On the flat top of a motor's brake cover, a two-core cable has to leave toward the front. I need the hood over that spot.

Datum is the centre of an 11 mm hole in the cover, through which the cable's plug passes. Two M2.5 threads, about 4 mm deep, lie 9.2 mm to either side of it. Under the hood the cores make a loop that needs 7.8 mm of height. The cable leaves 4.1 mm above the cover in a rubber grommet already bonded to it. The grommet's neck is 5.8 mm wide, round on top and straight down to the cover, and suits a wall of 1.6 mm; behind the wall it has a flange 11 mm wide, 7.8 high and 2.2 thick. The wall must squeeze the neck and hold a cable pull of 25 N.

The flat is 32 mm wide, and nothing may rise more than 12 mm. Indoor use, IP30, 20,000 a year.

Because the grommet comes on a finished cable, it cannot be threaded through a closed hole. The front wall therefore has an arch that is open at the foot, and the hood is simply lowered over the grommet. The arch is 5.3 mm wide, which squeezes the 5.8 mm neck by 0.25 mm on each side. Its 1.6 mm wall stands in front of the flange and takes the pull.

The core loop sets the height: 7.8 mm plus roof and some air makes 9.8 mm outside. The plan is 17.5 x 24 mm. Above 5.1 mm the two short sides slope in to a narrower roof.

Injection-moulded PA6-GF30 gives stiff, thin walls. Everything is drawn up or down with about 1° of draft, so a plain two-plate mould will do.

The screws sit in recesses 5.6 mm wide, open to the side, with their seats at 5.1 mm. Pillars below carry the clamping force straight to the cover, and an 8 mm screw gets 2.9 mm of thread.

The part in build123d (millimetres):

```python
"""Small outlet."""

import math
from build123d import *

PLASTIC_DRAFT, PLASTIC_ROOT = 0.6, 0.4
SMALL_OUTLET = (17.5, 24, 5.1, 9.8, 16, 16)
SMALL_SCREW_Y, SMALL_RECESS = 9.2, 5.6
SMALL_BLEND = 0.7
OUTLET_WALL, OUTLET_DRAFT, OUTLET_BOSS_WALL = 1.6, 1, 1.4
OUTLET_HOLE, OUTLET_PILLAR = 2.8, 5
LEAD_Z = 4.1
SQUEEZE = 0.25
GROMMET_NECK = 5.8


def tan(degrees):
    return math.tan(math.radians(degrees))


SMALL_SCREWS = [(0, SMALL_SCREW_Y), (0, -SMALL_SCREW_Y)]


def drafted(outline, z0, z1, angle, radius=0, bevel=0):
    """The outline at z0, narrowing toward z1, where its edge is rounded or chamfered."""
    with BuildPart() as block:
        extrude(outline, amount=abs(z1 - z0), taper=angle)
        if radius:
            fillet(block.faces().sort_by(Axis.Z)[-1].edges(), radius)
        if bevel:
            chamfer(block.faces().sort_by(Axis.Z)[-1].edges(), bevel)
    solid = block.part if z1 > z0 else block.part.mirror(Plane.XY)
    return solid.moved(Location((0, 0, z0)))


def turned(*profile):
    """A profile of (radius, z) or (radius, z, corner radius), revolved about z."""
    with BuildPart() as ring:
        with BuildSketch(Plane.XZ) as section:
            Polygon(*[p[:2] for p in profile], align=None)
            for r, z, radius in (p for p in profile if len(p) == 3):
                fillet(section.vertices().sort_by_distance((r, z, 0))[0], radius)
        revolve(axis=Axis.Z)
    return ring.part


def cone(d, z0, z1, angle, radius=0):
    """A round of diameter d at z0 that narrows toward z1; a negative angle widens it."""
    end = (d / 2 - abs(z1 - z0) * tan(angle), z1)
    return turned((0, z0), (d / 2, z0), (*end, radius) if radius else end, (0, z1))


def hood(size, wall=0):
    """Upright sides under a hipped roof; with a wall, the room inside."""
    length, width, side, height, top_length, top_width = size
    lean = 2 * side * tan(OUTLET_DRAFT)
    rows = [(0, length - 2 * wall, width - 2 * wall), (side - wall / 2, length - lean - 2 * wall, width - lean - 2 * wall),
            (height - wall, length - 2 * lean - 2 * wall if wall else top_length, top_width - wall / 2)]
    with BuildPart() as shape:
        for z, x, y in rows:
            with BuildSketch(Plane.XY.offset(z)):
                Rectangle(x, y)
        loft(ruled=True)
    return shape.part


def arch(radius, centre, apart=0):
    """A round-topped opening that stands on y = 0, for one cable or for two whose middles lie apart."""
    half, top, lean = apart / 2 + radius, centre + radius, centre * tan(OUTLET_DRAFT)
    with BuildSketch() as opening:
        with BuildLine():
            Polyline((-half, centre), (-half - lean, 0), (half + lean, 0), (half, centre))
            RadiusArc((half, centre), (apart / 2, top), -radius)
            if apart:
                Line((apart / 2, top), (-apart / 2, top))
            RadiusArc((-apart / 2, top), (-half, centre), -radius)
        make_face()
    return opening.sketch


def screw_recess(x, y, width):
    """Round about the screw, and open to the side."""
    with BuildSketch() as recess:
        SlotCenterPoint((x, y + math.copysign(3, y)), (x, y), width)
    return recess.sketch


def outlet_form(size, screws, recess, blend):
    side, height = size[2:4]
    with BuildPart() as form:
        add(hood(size))
        fillet(form.edges() - form.faces().sort_by(Axis.Z)[0].edges(), blend)
        for x, y in screws:
            add(drafted(screw_recess(x, y, recess + 2 * (height - side) * tan(OUTLET_DRAFT)), height, side, OUTLET_DRAFT, 0.3), mode=Mode.SUBTRACT)
    return form.part


size = SMALL_OUTLET
screws = SMALL_SCREWS
recess = SMALL_RECESS
blend = SMALL_BLEND
opening = arch(GROMMET_NECK / 2 - SQUEEZE, LEAD_Z)
ribs = ()

length, side, height, boss = size[0], size[2], size[3], recess + 2 * OUTLET_BOSS_WALL
with BuildPart() as room:
    add(hood(size, OUTLET_WALL))
    fillet(room.edges() - room.faces().sort_by(Axis.Z)[0].edges(), PLASTIC_ROOT)
    for x, y in screws:
        add(drafted(screw_recess(x, y, boss + 0.2), height, side - OUTLET_WALL, OUTLET_DRAFT, PLASTIC_ROOT), mode=Mode.SUBTRACT)
        add(drafted(screw_recess(x, y, OUTLET_PILLAR), side, 0, OUTLET_DRAFT), mode=Mode.SUBTRACT)
    for rib in ribs:
        add(drafted(rib, height, 0, PLASTIC_DRAFT), mode=Mode.SUBTRACT)
with BuildPart() as shell:
    add(outlet_form(size, screws, recess, blend))
    add(room.part, mode=Mode.SUBTRACT)
    with Locations(*screws):
        add(cone(OUTLET_HOLE + 0.15, 0, side, PLASTIC_DRAFT), mode=Mode.SUBTRACT)
    extrude(Plane.YZ.offset(-length / 2) * opening, amount=OUTLET_WALL + 0.6, dir=(1, 0, 0), mode=Mode.SUBTRACT)

result = shell.part
```
